- Locks the folding joint of a drone's arm by hand, and frees it for packing.
- Datum: the joint's meeting face, x = 0; +x points outward along the arm.
- Fixed half: external M40 x 1.5 thread from x = -24 to -11, then a nose 38.2 mm across.
- Moving half: 38.2 mm across up to a shoulder at x = 12, then a 34 mm barrel.
- A bolt head stands on that barrel from x = 63. The released sleeve must clear the joint and can't come off.
- Locked, the joint carries 31 N m of bending, with vibration.
- Worked daily with gloves, in dust and dried spray.
- Yearly need: 2,400.

One ring can pull the two halves together if it screws onto one and hooks behind the other. I turn it from 6061-T6 tube, 43 mm long, and hard anodise it, since bare aluminium threads seize under daily use.

The M40 thread fills the first 17 mm and ends in a relief groove. A 38.4 mm bore then passes over both noses, and a 34.2 mm lip bears on the shoulder at x = 12. The same lip slides along the barrel and stops at the bolt head after 46 mm, which leaves the joint clear and the sleeve captive.

The outside is 44 mm. The relief leaves the thinnest ring, 1.8 mm, where 31 N m gives 31,000 / 2,419 = 13 MPa. A 12 mm band of 47 mm diameter at the threaded end gives the glove its grip. Inside the lip is a groove for an O-ring, whose drag on the barrel resists loosening by vibration.

The part in build123d (millimetres):

```python
"""Lock sleeve."""

from functools import cache
from build123d import *

CUT = Mode.SUBTRACT
FOLD_THREAD = 40
FLANGE_X = 12
SLEEVE_X, SLEEVE_D, SLEEVE_BAND_D, SLEEVE_BAND = (-26, 17), 44, 47, 12
SLEEVE_BORE, SLEEVE_LIP, SLEEVE_THREAD_L = 38.4, 34.2, 17
SLEEVE_GROOVE = (36.6 / 2, 13.5, 2)


def face(points):
    return Face(Wire.make_polygon(points))


def turn_x(profile, mode=Mode.ADD):
    """Revolves a profile of (radius, x) about X."""
    revolve(face([(x, r, 0) for r, x in profile]), Axis.X, mode=mode)


def rod(start, end, d, mode=Mode.ADD):
    way = Vector(end) - Vector(start)
    add(Solid.make_cylinder(d / 2, way.length, Plane(start, z_dir=way)), mode=mode)


SLEEVE_OUTSIDE = [(SLEEVE_BAND_D / 2 - 1, SLEEVE_X[0]), (SLEEVE_BAND_D / 2, SLEEVE_X[0] + 1), (SLEEVE_BAND_D / 2, SLEEVE_X[0] + SLEEVE_BAND), (SLEEVE_D / 2, SLEEVE_X[0] + SLEEVE_BAND + 3),
                  (SLEEVE_D / 2, SLEEVE_X[1] - 2), (SLEEVE_D / 2 - 2, SLEEVE_X[1])]
SLEEVE_RELIEF = (FOLD_THREAD / 2 + 0.2, SLEEVE_X[0] + SLEEVE_THREAD_L, 3)


@cache
def make_lock_sleeve():
    r, x, width = SLEEVE_RELIEF
    inside = [(FOLD_THREAD / 2 + 0.3, SLEEVE_X[0]), (FOLD_THREAD / 2, SLEEVE_X[0] + 0.3), (FOLD_THREAD / 2, x), (r, x), (r, x + width), (SLEEVE_BORE / 2, x + width),
              (SLEEVE_BORE / 2, FLANGE_X), (SLEEVE_LIP / 2 + 0.5, FLANGE_X), (SLEEVE_LIP / 2, FLANGE_X + 0.5), (SLEEVE_LIP / 2, SLEEVE_X[1])]
    with BuildPart() as part:
        turn_x(SLEEVE_OUTSIDE + inside[::-1])
        r, x, width = SLEEVE_GROOVE
        rod((x, 0, 0), (x + width, 0, 0), 2 * r, CUT)
    return part.part


result = make_lock_sleeve()
```
